- Removable cover of a shallow electrical box on the side of a pallet stacker.
- The box is a steel tray, 338 mm long and 305 mm high, open outward. The rim and the ends of four threaded pillars lie in one plane.
- Datum: centre of the tray. Pillars at ±155 mm along and ±138 mm up, threaded M5.
- Inside, a voltage converter ends 12 mm below the rim, and its leads use that space.
- Air for cooling passes through slots in the tray, not through this part.
- People walk close past it, and clothing must not catch. It may add at most 10 mm to the truck's width.
- Fitters open it with a hand tool. Indoors, dry; 150 a year.

Rim and pillars share a plane, so a flat sheet closes the box without any bends. Turned-in edges would only take up space that the converter's leads need.

The lid is S235, 1.52 mm thick, cut to the tray's own 338 x 305 mm with 4 mm corners. The rim supports it along the edges and the pillars near the corners, so the sheet does not need to be stiffer. It weighs about 1.2 kg, easy to hold with one hand.

Four 5.5 mm holes take M5 button-head screws. Their low, round heads add under 3 mm, which together with the sheet stays well inside the 10 mm allowed and gives clothing little to catch on.

The edge is exposed to passing hands, so after laser cutting it is chamfered by 0.3 mm on both faces. That also helps the paint to hold at the edge.

The model, in build123d:

```python
"""Flank lid."""

from math import radians, sin, tan
from build123d import *

X, Y, Z = Vector(1, 0, 0), Vector(0, 1, 0), Vector(0, 0, 1)
T1_5 = 1.52
CLEAR = {3: 3.4, 4: 4.5, 5: 5.5, 6: 6.6, 8: 9, 10: 11, 12: 13.5, 16: 17.5}
FLANK_X = 311
FLANK_Z = 492
FLANK_L = 338
FLANK_H = 305
FLANK_STUDS = [(FLANK_X + x, FLANK_Z + z) for x in (-155, 155) for z in (-138, 138)]


def at(x, y, z, up=Z, along=None):
    """The place of a piece whose z axis points along up."""
    return Location(Plane((x, y, z), x_dir=along or (X if abs(up.X) < 0.9 else Y), z_dir=up))


def outline(corners):
    """A flat face from its corners; a third number rounds that corner."""
    ends = []
    for before, here, after in zip([corners[-1], *corners], corners, [*corners[1:], corners[0]]):
        p = Vector(*here[:2])
        a, b = (Vector(*before[:2]) - p).normalized(), (Vector(*after[:2]) - p).normalized()
        r, half = here[2] if len(here) > 2 else 0, radians(a.get_angle(b)) / 2
        ends.append((p + a * r / tan(half), p + (a + b).normalized() * r * (1 / sin(half) - 1), p + b * r / tan(half)) if r else (p,))
    edges = []
    for here, after in zip(ends, [*ends[1:], ends[0]]):
        edges += [Edge.make_three_point_arc(*here)] if len(here) > 1 else []
        edges += [Edge.make_line(here[-1], after[0])] if (here[-1] - after[0]).length > 1e-6 else []
    face = Face(Wire(edges))
    return face if face.normal_at().Z > 0 else -face


def oblong(x0, x1, y0, y1, r=0):
    return [(x0, y0, r), (x1, y0, r), (x1, y1, r), (x0, y1, r)]


def slab(plane, corners, start, end, mode=Mode.ADD):
    """Extrudes an outline on plane from start to end along its normal."""
    extrude(plane.offset(start) * outline(corners), amount=end - start, dir=plane.z_dir, mode=mode)


def rod(d, spots, way, length, mode=Mode.ADD):
    with Locations(*[at(*spot, way) for spot in spots]):
        Cylinder(d / 2, length, align=(Align.CENTER, Align.CENTER, Align.MIN), mode=mode)


def drill(d, spots, way, depth):
    rod(d, spots, way, depth, Mode.SUBTRACT)


def flank_holes(d, spots):
    drill(d, [(x - FLANK_X, z - FLANK_Z, 0) for x, z in spots], Z, T1_5)


with BuildPart() as lid:
    slab(Plane.XY, oblong(-FLANK_L / 2, FLANK_L / 2, -FLANK_H / 2, FLANK_H / 2, 4), 0, T1_5)
    flank_holes(CLEAR[5], FLANK_STUDS)

result = lid.part
```
